At the back of a small network plug the cable would otherwise bend sharply over a metal edge. This part eases that bend. Millimetres from the plug's rear face (y, positive away from the plug), on the cable's axis.
- Cable: 4.2 across, one per plug.
- The plug's two halves close round it from above and below. They share a round groove, 6.5 across, from y -2.3 to -1.0, and a hole 5.5 across from there to the rear face.
- Two arms of a release fork slide past on either side, with inner faces 4.1 from the axis. The fork's paddle begins at y 11, above the cable.
- The cable is bent to a radius of 40 in use, in any direction.
- Air to 70 °C, flame retardant.
- 200,000 a year.

Flexing with the cable and staying put are the two jobs, so the boot is TPE, in a flame-retardant grade, moulded directly on the jacket. No separate fitting step is needed, and the tool simply parts on the axis.

A flange 6.3 mm across and 1.1 mm thick drops into the plug's groove as the halves close. The 5.5 mm neck fills the hole behind it.

Outside, the body is 7.4 mm across, which leaves 0.4 mm to each sliding arm while the cable is straight, and still covers the edge of the hole. It runs straight for 4.5 mm, then tapers to 5.6 mm at its end, 10 mm from the plug. That stops 1 mm short of the paddle. The taper makes the free end softer than the root, and its outer edge is rounded at 0.4 mm to suit the 0.7 mm wall left there.

The end is this slim to clear the arms in a sideways bend of radius 40. An end of 6.8 mm, rounded at 0.8 mm, would not: 9.2 mm from the plug, where that rounding begins, it moves 9.2²/(2 × 40) = 1.06 mm aside and has only 0.66 mm, so it presses up to 0.4 mm into an arm and drags on the release. At 5.6 mm the rounding begins 9.7 mm from the plug, where the boot moves 9.7²/(2 × 40) = 1.18 mm and has 1.25 mm. Where the taper starts, it moves 4.5²/(2 × 40) = 0.25 mm of its 0.4 mm.

CAD program (CadQuery, mm):

```python
"""SFP boot.

y runs from the plug's tip toward the cable, z up from its underside:
the plug's rear face is at y 56.5, the cable's axis at z 4.25.
"""

import cadquery as cq

HEAD_Y = (47.5, 56.5)  # front and rear face of the plug's head
JOINT_Z = 4.25  # the shells meet on the cable's axis
EDGE_R = 0.4
BOOT_LONG, BOOT_STRAIGHT, BOOT_D = 10, 4.5, (7.4, 5.6)  # the slim end clears the fork's arms in a bend
BOOT_FLANGE_Y, BOOT_FLANGE_D, BOOT_NECK_D = (54.3, 55.4), 6.3, 5.5
LEG_D = 4.2

rear, (leg, flange, neck) = HEAD_Y[1], (LEG_D / 2, BOOT_FLANGE_D / 2, BOOT_NECK_D / 2)

# its flange lies in a groove of both shells
boot = (
    cq.Workplane("XY", origin=(0, 0, JOINT_Z))
    .polyline([
        (leg, BOOT_FLANGE_Y[0]),
        (flange, BOOT_FLANGE_Y[0]),
        (flange, BOOT_FLANGE_Y[1]),
        (neck, BOOT_FLANGE_Y[1]),
        (neck, rear),
        (BOOT_D[0] / 2, rear),
        (BOOT_D[0] / 2, rear + BOOT_STRAIGHT),
        (BOOT_D[1] / 2, rear + BOOT_LONG),
        (leg, rear + BOOT_LONG),
    ])
    .close()
    .revolve(360, (0, 0, 0), (0, 1, 0))
    .faces(">Y")
    .edges(cq.selectors.RadiusNthSelector(-1))
    .fillet(EDGE_R)
)

result = boot
```
